Background: a robot's work lamp has a head in front, a cap with the cable's gland behind, and this part between them. Clamps hold the whole lamp by it.

- Head and cap: each has a shoulder 42 mm across and an M38 x 1.5 outside thread, which lies 4 to 12 mm inside this part.
- Clamps: bore 42.04 mm, 26 mm wide. Measured from the head's shoulder, their middles lie at 14 and 68 mm on front lamps, and at 67 and 127 mm on side lamps. Each must bear on its full width.
- A 4 mm cable runs through.
- The head weighs about 0.6 kg, with its middle 60 mm ahead of the joint; jolts reach 5 g.
- It is also gripped by hand when the lamp is taken out.
- Forty a year.

A tube is all that this asks for, so I start from 6061 tube, 45 mm outside with a 5 mm wall. Drawn tube of 42 mm would save turning the outside, but it can be a tenth of a millimetre or more off size, and the clamps' bore leaves only 0.04 mm. So the outside is turned to 42 mm, +0/-0.04 mm after anodising, and the inside is bored to 36 mm, which leaves a 3 mm wall.

The length comes from the side lamps: their rear clamp ends at 127 + 13 = 140 mm. A tube of just 140 mm would leave that clamp only 25.7 of its 26 mm, because of the 0.3 mm chamfer at its end. So the tube is 141 mm long, and its full diameter runs to 140.7 mm. The same length serves the front lamps, so one part does for both.

Both ends have the same M38 x 1.5 thread, 13 mm deep, so the tube cannot be fitted the wrong way round. Behind each thread a 4 mm relief, 38.5 mm across, lets the tool run out. The wall is thinnest there, 1.75 mm, but the load is small: 30 N x 77 mm on that section gives about 1 MPa. The 36 mm bore leaves the cable ample room. The ends are square and bear on the shoulders, and the tube is anodised black.

The model, in OpenSCAD:

```openscad
// Lamp handle.

$fn = 192;

HANDLE_D = 42;
HANDLE_L = 141;  // the side lamps' rear clamp ends at 140, clear of the end's chamfer
HANDLE_THREAD = 38;

bore = HANDLE_D - 6;
relief = HANDLE_THREAD + 0.5;
chamfer = 0.3;

// (diameter, z) corners of the threaded mouth, from the end inwards
mouth = [[HANDLE_THREAD, 0], [HANDLE_THREAD, 13], [relief, 13], [relief, 17], [bore, 17]];

rotate_extrude()
    polygon(concat(
        [for (i = [len(mouth) - 1 : -1 : 0]) [mouth[i][0] / 2, mouth[i][1]]],
        [
            [HANDLE_D / 2 - chamfer, 0],
            [HANDLE_D / 2, chamfer],
            [HANDLE_D / 2, HANDLE_L - chamfer],
            [HANDLE_D / 2 - chamfer, HANDLE_L]
        ],
        [for (c = mouth) [c[0] / 2, HANDLE_L - c[1]]]
    ));
```
